A 305 mm saw blade and the chipping disc behind it are driven straight from a motor at 2870 r/min, stalling at 16 N m, through this adapter. From the motor shaft's shoulder, the shaft is 24 mm across and 50 mm long with an 8 mm key and an M8 thread in its end; a guard plate with a 50 mm hole stands at 35 to 38 mm; the disc, 8 mm thick at its 30 mm bore, must start at 59.3 mm, followed by the 2.2 mm blade, also 30 mm bore, and a loose flange up to 85 mm that grips between 74 and 92 mm diameter. A 1 mm lock washer with a tang 6 mm wide, reaching in to 9.6 mm from the axis, and an M24x2 nut 18 mm high close the stack, and a spanner must hold the piece while the nut is turned. Yearly need: 150.

Everything here turns about one axis, so it is turned from C45 in one piece, then slotted, blackened and balanced. The hub is 45 mm across to pass the guard's hole. It slides over the shaft and key and is drawn against the shoulder by an M8 screw sunk in the nose.

The fixed flange is 92 mm across and 12 mm thick. Its face is dished inside 74 mm, so it grips at the rim, like the loose one. At a mean radius of 41.5 mm and friction of 0.15, 16 N m needs 2.6 kN of clamping, which the nut gives easily.

A 29.98 mm spigot centres disc and blade, and the thread runs to 107 mm, 3 mm past the nut. A slot along it takes the washer's tang, so braking can't undo the nut. The bore is relieved to 32 mm at its bottom, where the keyway tool runs out. Two flats, 41 mm across, sit behind the guard plate for the spanner.

The part in build123d (millimetres):

```python
"""Saw arbor."""

from build123d import *

TRIM_Y = 305
TAB_SLOT_DEPTH = 5
SAW_TAB = (42, 6, 9.6, 1)
KEYWAY = 3.3
SAW_MOTOR = dict(h=90, a=140, b=125, c=56, hole=10, foot=11, shaft=24, end=50, key=8, over_key=27, tap=8, d=174, length=283, top=134, box=96, box_turn=-90)
SAW_Y = 375
BLADE_BORE = 30
BLADE_T = 2.2
KERF = 3.2
BLADE_SEAT = SAW_Y - TRIM_Y - (KERF + BLADE_T) / 2
HOGGER_WEB = 8
HOGGER_SEAT = BLADE_SEAT - HOGGER_WEB
FLANGE_D, FLANGE_TOP, SAW_THREAD, ARBOR_L, ARBOR_SINK = 92, 85, 24, 107, 10
FLANGE_DISH = 74
SAW_PITCH = 2
ARBOR_D = 45
ARBOR_BORE_L = SAW_MOTOR["end"] + 1
ARBOR_RUN_OUT = (32, 4)
ARBOR_FLATS, ARBOR_FLATS_Z, ARBOR_DISH = 41, (10, 28), ((FLANGE_DISH, HOGGER_SEAT), (BLADE_BORE - 0.02, HOGGER_SEAT - 0.6))
CLEAR = {4: 4.5, 5: 5.5, 6: 6.6, 8: 9, 10: 11, 12: 13.5}
HEAD = {4: 7, 5: 8.5, 6: 10, 8: 13, 10: 16, 12: 18}
RIGHT = (1, 0, 0)
BACK = (0, 1, 0)
UP = (0, 0, 1)
DOWN = (0, 0, -1)
CUT = Mode.SUBTRACT
STANDING = (Align.CENTER, Align.CENTER, Align.MIN)


def span(size, middle=0):
    return middle - size / 2, middle + size / 2


def facing(point, way, across=None):
    """A place whose z points along way, and whose x along across."""
    return Plane(origin=point, z_dir=way, x_dir=across or (BACK if way[0] else RIGHT)).location


def block(xs, ys, zs, mode=Mode.ADD):
    with Locations((min(xs), min(ys), min(zs))):
        Box(*(abs(b - a) for a, b in (xs, ys, zs)), align=Align.MIN, mode=mode)


def bosses(points, way, d, length, mode=Mode.ADD):
    with Locations(*[facing(p, way) for p in points]):
        Cylinder(d / 2, length, align=STANDING, mode=mode)


def holes(points, way, d, depth):
    bosses(points, way, d, depth, CUT)


def turned(profile, mode=Mode.ADD):
    """A profile of (diameter, z), revolved about z."""
    with BuildSketch(Plane.XZ) as sketch:
        Polygon(*[(d / 2, z) for d, z in profile], align=None)
    revolve(sketch.sketch, Axis.Z, mode=mode)


def shaft(start, steps, lead_in=1.0):
    """Steps of (diameter, z at which it ends), chamfered at both ends."""
    profile, z = [(0, start), (steps[0][0] - 2 * lead_in, start)], start + lead_in
    for d, end in steps:
        profile += [(d, z), (d, end)]
        z = end
    turned(profile[:-1] + [(d, z - lead_in), (d - 2 * lead_in, z), (0, z)])


def undercut(d, pitch):
    """The diameter of a thread's relief, DIN 76."""
    return round(d - 1.5 * pitch, 1)


def slots(plane, points, length, width, amount, turn=0, mode=CUT):
    with BuildSketch(plane) as sketch:
        with Locations(*points):
            SlotOverall(length, width, rotation=turn)
    extrude(sketch.sketch, amount=amount, mode=mode)


def spanner_flats(across, zs):
    for x in span(2 * across):
        block(span(across, x), span(2 * across), zs, CUT)


def tab_slot(tab, start, end):
    """A washer's slot along a thread: floor, width, length and middle."""
    width = tab[1] + 1
    return tab[2] - 0.5, width, end - start + width, (start + end) / 2


def tab_seat(floor, width, length, middle):
    slots(Plane.YZ.offset(floor), [(0, middle)], length, width, TAB_SLOT_DEPTH, 90)


bore, deep = SAW_MOTOR["shaft"], ARBOR_BORE_L
with BuildPart() as arbor:
    shaft(0, [(ARBOR_D, HOGGER_SEAT - 12), (FLANGE_D, HOGGER_SEAT), (BLADE_BORE - 0.02, FLANGE_TOP - 5), (undercut(SAW_THREAD, SAW_PITCH), FLANGE_TOP - 1), (SAW_THREAD, ARBOR_L)])  # saw arbor 30
    turned([*ARBOR_DISH, (ARBOR_DISH[1][0], HOGGER_SEAT)], CUT)  # the flange grips at its rim
    holes([(0, 0, 0)], UP, bore, deep)
    holes([(0, 0, deep)], DOWN, *ARBOR_RUN_OUT)  # the slotting tool runs out here
    block(span(SAW_MOTOR["key"]), (0, bore / 2 + KEYWAY), (0, deep), CUT)  # keyed hub 24
    holes([(0, 0, 0)], UP, CLEAR[8], ARBOR_L)
    holes([(0, 0, ARBOR_L)], DOWN, HEAD[8] + 1, ARBOR_SINK)
    spanner_flats(ARBOR_FLATS, ARBOR_FLATS_Z)
    tab_seat(*tab_slot(SAW_TAB, FLANGE_TOP, ARBOR_L))

result = arbor.part
```
